A small electric motor lies on an acrylic platform in a toy car, and this piece alone holds it there.

- Motor: steel can 20 mm across its rounds and 15 mm high over its flats, corners rounded to 2.5 mm. The steel part is 20 mm long, from 7.5 mm in front of the screws to 12.5 mm behind them.
- Platform: flat, 30 mm wide, with an M2 screw 12.5 mm to each side of the motor's axis. Screw heads are 3.5 mm across, and a straight driver comes from above.
- Knocks of 15 N, sideways and along the shaft. Nothing else stops the motor lengthwise.
- The can and the piece itself can together be off by 0.2 mm.
- The platform cracks if it is clamped too hard.
- Pupils fit it once, indoors.
- Quantity: 20,000 a year, possibly more for other kits.

With no end stop allowed for, friction must hold the motor, so the piece has to stay sprung against the can. A saddle stamped from DC01 and nickel plated does that in one strip, 10 mm wide.

I make it 0.3 mm lower than the can, more than the parts scatter, and 0.1 mm closer at each side. The two screws draw the feet down. My estimate is 105 N on top and bottom and 50 N on each round; at a friction of 0.12 that holds (2 × 105 + 2 × 50) × 0.12 = 37 N against the 15 N knock. It remains to be tested.

The sheet is only 0.4 mm thick, so that it sets to the can at the first tightening instead of overloading the acrylic. The crown is flat for 13.6 mm, and 45° shoulders follow the can's corners. The sides stand plumb, leaving the screw heads free. Each foot has two holes 5 mm apart, one of which takes the screw here.

The model, in CadQuery:

```python
"""Motor strap. Origin on the platform, under the motor's axis and midway between the two holes of a foot; +y is to the rear, and the screws stand at y = 2.5."""

import math
import cadquery as cq

SCREW_HOLE = 2.2
PAIR_PITCH = 5  # the two holes in each foot
TOWER_PITCH = 25
MOTOR_D = 20
MOTOR_FLATS = 15
STRAP_T = 0.4  # thin, so that it sets to the can on the first tightening and spares the acrylic platform
STRAP_BEND_R = 0.3
STRAP_W = 10
STRAP_SPAN = 30
STRAP_R = 0.8
STRAP_DRAW = 0.3  # lower than the can by more than a stamping strays; the screws draw it down
STRAP_PINCH = 0.1
STRAP_CROWN = 13.6  # flat on top, inside
STRAP_SHOULDER = 45  # slope of the two shoulders


def tan(degrees):
    return math.tan(math.radians(degrees))


def strap_line():
    """Corners of the middle of the strap's sheet, (x, z), from the centre of the crown to the end of a foot."""
    top = MOTOR_FLATS - STRAP_DRAW + STRAP_T / 2
    side = (MOTOR_D + STRAP_T) / 2 - STRAP_PINCH
    crown = STRAP_CROWN / 2 + STRAP_T / 2 * tan(STRAP_SHOULDER / 2)
    return [(0, top), (crown, top), (side, top - (side - crown) * tan(STRAP_SHOULDER)), (side, STRAP_T / 2), (STRAP_SPAN / 2, STRAP_T / 2)]


half = strap_line()[1:]
points = [(-x, z) for x, z in reversed(half)] + half
middle = cq.Wire.makePolygon([cq.Vector(x, 0, z) for x, z in points]).fillet(STRAP_BEND_R + STRAP_T / 2)

holes = (
    cq.Workplane("XY")
    .rarray(TOWER_PITCH, PAIR_PITCH, 2, 2)
    .circle(SCREW_HOLE / 2)
    .extrude(2 * STRAP_T, both=True)
)

strap = (
    cq.Workplane("YZ", origin=(-STRAP_SPAN / 2, 0, STRAP_T / 2))
    .rect(STRAP_W, STRAP_T)
    .sweep(middle)
    .edges("|Z")
    .edges("<X or >X")
    .fillet(STRAP_R)
    .cut(holes)
)

result = strap
```
